- Joins a cylinder's eye to its fork; each of two cylinders has one at both ends.
- Datum: the face of the fork that carries the keeper.
- At the foot: 28 mm of steel, a gap of 23 mm, then a 20 mm plate whose outer face the pin mustn't pass.
- At the top: 20 mm of steel, the same gap, then a bore that is open for at least 28 mm.
- All bores are 30 mm. In the gap sits a spherical bearing whose inner ring is 22 mm wide.
- Keeper: a plate 6 mm thick, flat on the datum face, with its edge 11 mm from the pin's axis.
- Load: 21 kN across the pin.
- Fitters push it in by hand, and must be able to pull it out. 24 a year.

Both forks add up to 71 mm, so one pin serves all four places. It is 29.96 mm thick, which slides into a 30 mm bore by hand.

Taken as a point load midway between the centres of its supports, 47 mm apart, 21 kN bends it with 247 Nm: 93 MPa. 42CrMo4 is far above that. I choose it because it can be induction hardened, so that small movements in the bearing's ring don't mark it. It is turned, hardened and then ground.

The pin stands 14 mm out of the datum face. A groove 6.3 mm wide and 21.6 mm across takes the keeper's edge and stops the pin from wandering. It leaves 0.3 mm of play, though, so a pin that filled all 71 mm could pass the outer plate's face at the foot by 0.3 mm. The other end therefore lies 70 mm from the datum face, and stays at least 0.7 mm inside that plate. The collar beyond the groove gives a puller something to grip. The plain end has a 1.5 mm chamfer to find the bores, and both ends have small centre holes.

CAD program (FreeCAD, mm):

```python
"""Foot pin. Its groove begins at z = 0, on the face that carries the keeper."""

import FreeCAD as App
import Part
from FreeCAD import Vector

SLIP = 0.04  # off a pin that is pushed home by hand
CHEEK_THICK = 20
LIFT_W = 150
LARGE = dict(pin=30,  # bearing GE30, ISO 12240
             gap=23, keeper=(66, 20, 6), groove=22)
CHEEK_W = LIFT_W + LARGE["gap"] / 2
CHEEK_OUT = CHEEK_W + CHEEK_THICK
FOOT_SPACER = 8  # the inner side of a lift cylinder's fork
LUG_W = LIFT_W - LARGE["gap"] / 2 - FOOT_SPACER - CHEEK_THICK
PIN_END = 14  # what a cylinder pin stands out, with its groove
END_BACK = 1  # from the outer face at the foot to the plain end, which the groove's play must not carry past it


def drilled(d, depth):
    tip = 0.3 * d
    room = Part.makeCylinder(d / 2, depth, Vector(0, 0, -depth))
    return room.fuse(Part.makeCone(0, d / 2, tip, Vector(0, 0, -depth - tip))).removeSplitter()


size = LARGE
grip = CHEEK_OUT - LUG_W - END_BACK

d, slot = size["pin"] - SLIP, size["keeper"][2] + 0.3
pin = Part.makeCylinder(d / 2, grip + PIN_END, Vector(0, 0, -grip))
for z, chamfer in ((-grip, 1.5), (PIN_END, 1)):
    pin = pin.makeChamfer(chamfer, [e for e in pin.Edges if abs(e.CenterOfMass.z - z) < 1e-4])

groove = Part.makeCylinder(d / 2 + 1, slot).cut(Part.makeCylinder((size["groove"] - 0.4) / 2, slot))
pin = pin.cut(groove)

centre = drilled(4, 4)
pin = pin.cut(centre.rotated(Vector(0, 0, 0), Vector(1, 0, 0), 180).translated(Vector(0, 0, -grip)))
pin = pin.cut(centre.translated(Vector(0, 0, PIN_END)))

result = pin
Part.show(result)
```
